- Holds a clock mainspring, 18 mm high, 0.26 thick and 720 long, and drives the train with it. The clock needs 2.8 turns for eight days.
- Axial datum: front plate's inner face; the back plate's is at 28 mm.
- Runs on a steel arbor with 5.46 mm journals and a 9 mm core that ends at 20.9 mm.
- A separate lid, 28.46 mm across and 1.2 thick, closes the front end, its outer face at 0.5 mm.
- The spring's outer end pulls on a steel hook with a 1.6 mm shank, at 11.4 mm.
- Drives a 9-leaf pinion 21.25 mm away: module 0.5, 20 degree involute, shift +0.4, leaves from 18.3 to 25.9 mm. Ratio 76 to 9.
- Room: 19.7 mm radius; a wheel passes behind at 25.9 mm.
- Torque up to 0.39 N m.
- Two per clock, 600 a year.

Spring, bearing and teeth must run true to each other, so drum, lid seat and bearing are turned from C360 brass in one chucking. The teeth are hobbed afterwards.

A 27.6 mm bore lets the strip lie in about 9 coils at the wall and 17 round the core: 8 turns for the 2.8 needed. The drum is 30 mm outside, leaving a 1.2 mm wall, and 0.8 round the lid. The hook pulls 390 / 13.8 = 28 N, which is 15 MPa of bearing pressure on that wall. Its 1.65 mm hole lets the shank through for riveting.

The 76 teeth are shifted by -0.4 to match the pinion at the standard centre distance, so the gear is 38.6 mm across and stays inside the room. It is 4.4 mm wide, fully on the leaves, and carries 390 / 19 = 20.5 N. The gear surrounds the 2.2 mm floor, whose 5.5 mm hole is the rear bearing.

The part in CadQuery (millimetres):

```python
"""Barrel. It turns about z; the front plate's inner face lies at z = -12, and the back plate toward +z."""

from math import acos, cos, degrees, pi, radians, sin, tan
import cadquery as cq


def polar(centre, r, angle):
    return centre[0] + r * cos(radians(angle)), centre[1] + r * sin(radians(angle))


O = (0, 0)
GREAT = (0.5, 76, 9, 0.4)
BACKLASH = 0.03


def wheel_of(pair):
    """Module, teeth, shift and outside diameter."""
    m, z, _, shift = pair
    return m, z, -shift, round(m * (z + 2 - 2 * shift), 2)


DRUM_D, DRUM_BORE, DRUM_X, DRUM_FLOOR, GEAR_X = 30, 27.6, -11.5, 9, (6.8, 11.2)
LID_D = 28.4
LID_T = 1.2
JOURNAL = 5.5
SPRING_MID = -0.6
HOOK_TURN = 90  # the hole for the spring's hook, from +x
HOOK_SHANK = 1.6
RIVET_HOLE = HOOK_SHANK + 0.05


def cylinder(d, low, high):
    return cq.Workplane("XY", origin=(0, 0, low)).circle(d / 2).extrude(high - low)


def gear(m, z, shift, outside, low, high, pressure=20):
    """An involute gear from low to high, with a tooth on +x and its root outside the base circle."""
    pitch, alpha = m * z / 2, radians(pressure)
    base, root, tip = pitch * cos(alpha), pitch - m * (1.25 - shift), outside / 2
    thick = m * (pi / 2 + 2 * shift * tan(alpha)) - BACKLASH

    def flank(r, side, tooth):
        roll = acos(min(base / r, 1))
        half = degrees(thick / (2 * pitch) + tan(alpha) - alpha - tan(roll) + roll)
        return polar(O, r, side * half + 360 * tooth / z)

    middle = (root + tip) / 2
    outline = cq.Workplane("XY", origin=(0, 0, low)).moveTo(*flank(root, -1, 0))
    for k in range(z):
        if k > 0:
            outline = outline.lineTo(*flank(root, -1, k))
        outline = (
            outline.spline([flank(middle, -1, k), flank(tip, -1, k)], includeCurrent=True)
            .lineTo(*flank(tip, 1, k))
            .spline([flank(middle, 1, k), flank(root, 1, k)], includeCurrent=True)
        )
    return outline.close().extrude(high - low)


rivet_hole = (
    cq.Workplane(cq.Plane(origin=(0, 0, SPRING_MID), xDir=(0, 0, 1), normal=(*polar(O, 1, HOOK_TURN), 0)))
    .circle(RIVET_HOLE / 2)
    .extrude(DRUM_D)
)

barrel = (
    gear(*wheel_of(GREAT), *GEAR_X)
    .union(cylinder(DRUM_D, DRUM_X, GEAR_X[0]))
    .cut(cylinder(DRUM_BORE, DRUM_X, DRUM_FLOOR))
    .cut(cylinder(LID_D, DRUM_X, DRUM_X + LID_T))
    .cut(cylinder(JOURNAL, DRUM_X, GEAR_X[1]))
    .cut(rivet_hole)
)

result = barrel
```
